- A round cover over the loudspeaker and air inlet in a robot's front. Sound and cooling air must pass round it.
- Datum: the centre of the round opening, 168 mm across, in the body's curved front.
- The cover continues the body's curve, which leans back by about 10° here and falls away by about 7 mm at the opening's left and right edges.
- A flat grille lies 17 mm behind the surface's centre, square to that lean. It is 1.5 mm thick, on a 3 mm seat.
- Grille and seat have three clearance holes, 62 mm from the centre in front view, one at the top and the others evenly spaced. They are reached from behind only.
- The fan needs at least 1,500 mm² of free passage.
- No fixing may show in front. Children press on the cover with up to 30 N.
- 300 a year.

Air enters and sound leaves round the edge, so the cover stays smaller than its opening: 143 mm across. Under its rim there is a gap of 14 mm at the top and about 10 mm at the sides. Even 10 mm all round gives π × 143 × 10 = 4,500 mm², well over what the fan needs.

It is a 3 mm skin cut from the body's own curve, with its edge rounded by 2 mm for the hands that touch it. Moulding in ABS puts the fixings on its back in the same shot.

Three posts stand on the grille and pass a push straight into it. Each is 5.5 mm across at its foot and widens slightly toward the skin for draft. A 2.3 mm pilot hole takes a tapping screw from behind and stops at the skin, so nothing shows in front. The hole leaves a post wall of 1.6 mm, about half the skin's, which keeps sink marks small.

The part in CadQuery (millimetres):

```python
"""Belly cover, drawn in its place on the robot: the opening's centre is at (0, -227, 355), the front faces -y, and z is up."""

import cadquery as cq
from math import cos, radians, sin, tan

PILOT = 2.3
SHELL = 3
RIB_TAPER = 0.6
SCREW_BOSS = 5.5
NECK_Z = 735
TORSO_ROWS = [(225, 221, 248, 169, 3.15), (290, 222, 239, 172, 2.95), (360, 220, 226, 173, 2.7), (440, 215, 213, 172, 2.55), (520, 211, 195, 169, 2.45), (600, 207, 174, 162, 2.4),
              (662, 205, 151, 148, 2.35), (708, 200, 130, 125, 2.3), (717, 172, 99, 90, 2.15), (NECK_Z, 118, 68, 58, 2), (NECK_Z, 44, 44, 44, 2)]
BACK_FULLNESS = 2.2
DRAFT = tan(radians(2))
BELLY_Z = 355
COVER_R = 71.5
GRILLE_DEPTH = 17
BELLY = cq.Plane(origin=(0, -227, BELLY_Z), xDir=(1, 0, 0), normal=(0, -cos(radians(10)), sin(radians(10))))
COVER_EDGE = 2
COVER_POSTS = [(62 * cos(radians(a)), BELLY_Z + 62 * sin(radians(a))) for a in (90, 210, 330)]


def flow(rows, t):
    """The row at t (0 to 1) on the smooth curve that the rows steer."""
    rows = [[2 * a - b for a, b in zip(rows[0], rows[1])], *rows, [2 * a - b for a, b in zip(rows[-1], rows[-2])]]
    k = max(0, min(int(t * (len(rows) - 3)), len(rows) - 4))
    u = t * (len(rows) - 3) - k
    weights = (1 - u) ** 3, 3 * u ** 3 - 6 * u * u + 4, -3 * u ** 3 + 3 * u * u + 3 * u + 1, u ** 3
    return [sum(w * v for w, v in zip(weights, column)) / 6 for column in zip(*rows[k:k + 4])]


def girth(row, turn, side, inset=0):
    """The point of a row's section at that turn about z. side: -1 the front, 1 the back; both lean in from the seam by their draft."""
    z, half, front, back, n = row
    deep, n = (back, min(n, BACK_FULLNESS)) if side > 0 else (front, n)
    r = half
    for _ in range(4):
        r = (abs(cos(turn) / (half - inset - DRAFT * side * r * sin(turn))) ** n + abs(sin(turn) / (deep - inset)) ** n) ** (-1 / n)
    return cq.Vector(r * cos(turn), r * sin(turn), z)


def rings(point, depth, steps, turns):
    """The points of point(t, turn), sunk by depth under that surface; the first and the last ring are flat."""
    for k in range(steps + 1):
        t = k / steps
        ring = [point(t, a) - (point(t, a + 1e-3) - point(t, a - 1e-3)).cross(point(t + 1e-4, a) - point(t - 1e-4, a)).normalized() * depth for a in map(radians, turns)]
        if k in (0, steps):
            a, b, c = ring[len(ring) // 6], ring[len(ring) // 2], ring[-1 - len(ring) // 6]
            flat = cq.Plane(origin=a, normal=(b - a).cross(c - a))
            ring = [p.projectToPlane(flat) for p in ring]
        yield ring


def skin(point, depth, steps, turns):
    """A loft through those rings."""
    edges = [cq.Edge.makeSpline(ring, parameters=list(range(len(ring)))) for ring in rings(point, depth, steps, turns)]
    return cq.Solid.makeLoft([cq.Wire.assembleEdges([edge, cq.Edge.makeLine(edge.endPoint(), edge.startPoint())]) for edge in edges])


def torso_point(side, t, turn):
    p = girth(flow(TORSO_ROWS, t), turn, side)
    return p - cq.Vector(0, 0, DRAFT * side * p.y * t * t)


def torso_skin(side, depth=0):
    """The front (-1) or the back (1) without the shoulders, running a little past the seam."""
    return cq.Workplane(obj=skin(lambda t, turn: torso_point(side, t, turn), depth, 40, [90 * side + 6 * k for k in range(-16, 17)]))


def on_belly(point, depth):
    """The y of the front view's point that lies so deep under the belly."""
    return BELLY.origin.y + depth / cos(radians(10)) + (point[1] - BELLY_Z) * tan(radians(10))


# the screw posts stand in the room behind the cover and end on the grille's plane
room = torso_skin(-1, SHELL)
before_grille = cq.Workplane(BELLY).workplane(offset=-GRILLE_DEPTH).rect(200, 200).extrude(60)
for x, z in COVER_POSTS:
    foot = on_belly((x, z), GRILLE_DEPTH)
    post = (
        cq.Workplane("XY", origin=(x, foot + 1, z))
        .polyline([(PILOT / 2, 0), (SCREW_BOSS / 2, 0), (SCREW_BOSS / 2 + 25 * tan(radians(RIB_TAPER)), -25), (PILOT / 2, -25)])
        .close()
        .revolve(360, (0, 0), (0, 1))
        .intersect(before_grille)
    )
    room = room.cut(post)

result = (
    cq.Workplane("XZ", origin=(0, -180, BELLY_Z))
    .circle(COVER_R)
    .extrude(70)
    .intersect(torso_skin(-1))
    .faces("%BSPLINE")
    .edges()
    .fillet(COVER_EDGE)
    .cut(room)
)
```
